Users lift this cover off a ball feeder to reach a hatch and the wiring terminals behind it. Datum: riser axis at the feeder's foot, x forward, v up, depth outward from the feeder's flat side, mm.

- Flat side: x -73 to 196, 134 high, with its lower front corner rounded at 36.
- Four steel screw heads stand on it, 5.5 across and 2.4 high, at x -58 and 170, v 52 and 100.
- Gear motor: 37 in diameter, centred at x 49, v 98, reaching depth 59 with its terminals. It gives off up to 7 W.
- Terminal block 30 x 18 x 9 at (122, 100); cables reach depth 17.
- Comes off and goes back by hand, without tools, and can't shift sideways when on.
- Indoor use; 2,000 a year.

Only the motor needs depth. The cover is therefore a 24 mm tray with a local bulge to 62 mm, which leaves 1 mm over the motor's terminals. Moulded ABS with a 2 mm wall gives both in one piece, and all of it draws in one direction.

The screw heads are steel, so they serve as catches. Four posts hold 6 x 3 mm magnets, sunk so that each rests on a head. The mouth of each pocket is about 6 mm across and goes over the 5.5 mm head, which stops the cover from sliding. A finger notch in the top edge, at x 66, starts the pull.

The motor's warmth leaves through fourteen slots, 16.5 x 1.6 mm, in the bulge's end face. The outline stays 1 to 3 mm inside the feeder's edge and follows its large lower corner.

The part in build123d (millimetres):

```python
"""Lower cover: x is forward, y is up (the brief's v), and the feeder's flat side lies at z = 42, so depth is z - 42."""

import math
from functools import cache
from build123d import *

THIN = 2
DRAFT, FINE = 1, 0.6  # degrees: on walls; on bosses, ribs and bores
HOUSING_H = 134
HOUSING_Y = 42
HOUSING_R = 36
COVER_X0, COVER_X1, COVER_Y, COVER_NOTCH_X = -70, 193, 66, 66
BULGE_X0, BULGE_X1, BULGE_V0, BULGE_V1, BULGE_Y = 22, 76, 74, 120, 104
COVER_SCREWS, COVER_MAGNET, TAPPING_HEAD = [(x, v) for x in (-58, 170) for v in (52, 100)], (6, 3), (5.5, 2.4)  # the cover's magnets hold on these screws' heads
ADD = Mode.ADD
CUT = Mode.SUBTRACT
UP = (Align.CENTER, Align.CENTER, Align.MIN)
ACROSS = Plane((0, 0, 0), (1, 0, 0), (0, 1, 0))  # x and -z are sketched; the normal is y


def outline(*corners):
    """A polygon; a corner (x, y, radius) is rounded."""
    with BuildSketch() as sketch:
        Polygon(*[c[:2] for c in corners], align=None)
        for radius in {c[2] for c in corners if len(c) > 2 and c[2]}:
            fillet([v for v in sketch.vertices() if any(c[2:] == (radius,) and math.dist(c[:2], (v.X, v.Y)) < 1e-6 for c in corners)], radius)
    face = sketch.face()
    return face if face.normal_at().Z > 0 else -face


def inset(profile, by):
    if not by:
        return profile
    face = Face(profile.outer_wire().offset_2d(-by, kind=Kind.INTERSECTION))
    return face if face.normal_at().Z > 0 else -face


def lean(height, draft=DRAFT):
    """How far a drafted wall leans over that height."""
    return height * math.tan(math.radians(draft))


def rise(profile, z0, z1, mode=ADD, draft=DRAFT, plane=Plane.XY):
    """Extrudes a profile from z0 to z1; it narrows toward z1 by the draft."""
    way = (0, 0, abs(z1 - z0))
    solid = Solid.extrude_taper(profile, way, draft) if draft else Solid.extrude(profile, way)
    add(plane.location * Pos(0, 0, z0) * (solid if z1 > z0 else solid.mirror(Plane.XY)), mode=mode)


def posts(places, d, tip, root, mode=ADD, draft=FINE, plane=Plane.XY):
    """Drafted bosses or cored holes, d across at the tip and wider toward the root."""
    length = abs(root - tip)
    with Locations(*[plane.location * Location((x, y, tip), (0 if root > tip else 180, 0, 0)) for x, y in places]):
        Cone(d / 2, d / 2 + lean(length, draft), length, align=UP, mode=mode)


def rounds(places, d, z0, z1, mode=ADD, plane=Plane.XY):
    with Locations(*[plane.location * Pos(x, y, min(z0, z1)) for x, y in places]):
        Cylinder(d / 2, abs(z1 - z0), align=UP, mode=mode)


def round_off(part, radius, end=-1):
    """Rounds the rim of the highest (or lowest) face."""
    fillet(part.faces().sort_by(Axis.Z)[end].outer_wire().edges(), radius)


def cover_outline():
    return outline((COVER_X0, 1, 3), (COVER_X1, 1, HOUSING_R - 1), (COVER_X1, HOUSING_H - 1.5, 6), (COVER_X0, HOUSING_H - 1.5, 4))


def bulge_outline():
    return outline((BULGE_X0, BULGE_V0, 4), (BULGE_X1, BULGE_V0, 4), (BULGE_X1, BULGE_V1, 4), (BULGE_X0 + 34, BULGE_V1, 3), (BULGE_X0 + 17, BULGE_V1 + 9, 20), (BULGE_X0, BULGE_V1 + 1, 5))


COVER_MAGNET_Z = HOUSING_Y + TAPPING_HEAD[1]


@cache
def lower_cover_room():
    with BuildPart() as room:
        rise(inset(cover_outline(), THIN), HOUSING_Y, COVER_Y - THIN)
        rise(inset(bulge_outline(), THIN), COVER_Y - THIN, BULGE_Y - THIN)
        rounds([(COVER_NOTCH_X, -HOUSING_Y)], 12, HOUSING_H - 6, HOUSING_H + 1, plane=ACROSS)  # finger notch
        posts(COVER_SCREWS, COVER_MAGNET[0] + 3, HOUSING_Y + 0.2, COVER_Y, CUT)
        posts(COVER_SCREWS, COVER_MAGNET[0] + 0.05, COVER_MAGNET_Z + COVER_MAGNET[1], HOUSING_Y)  # its mouth goes over the screw's head
        posts(COVER_SCREWS, COVER_MAGNET[0] - 1.6, COVER_Y - THIN, HOUSING_Y)
    return room.part


with BuildPart() as cover:
    rise(cover_outline(), HOUSING_Y, COVER_Y)
    round_off(cover, 2.5)
    rise(bulge_outline(), COVER_Y - THIN, BULGE_Y)  # over the feed motor
    round_off(cover, 1.5)
    add(lower_cover_room(), mode=CUT)
    with BuildSketch(Plane.XY.offset(BULGE_Y)):
        with Locations(((BULGE_X0 + BULGE_X1) / 2, (BULGE_V0 + BULGE_V1) / 2 + 1)):
            with GridLocations(19, 4, 2, 7):
                Rectangle(16.5, 1.6)
    extrude(amount=-THIN, mode=CUT)

result = cover.part
```
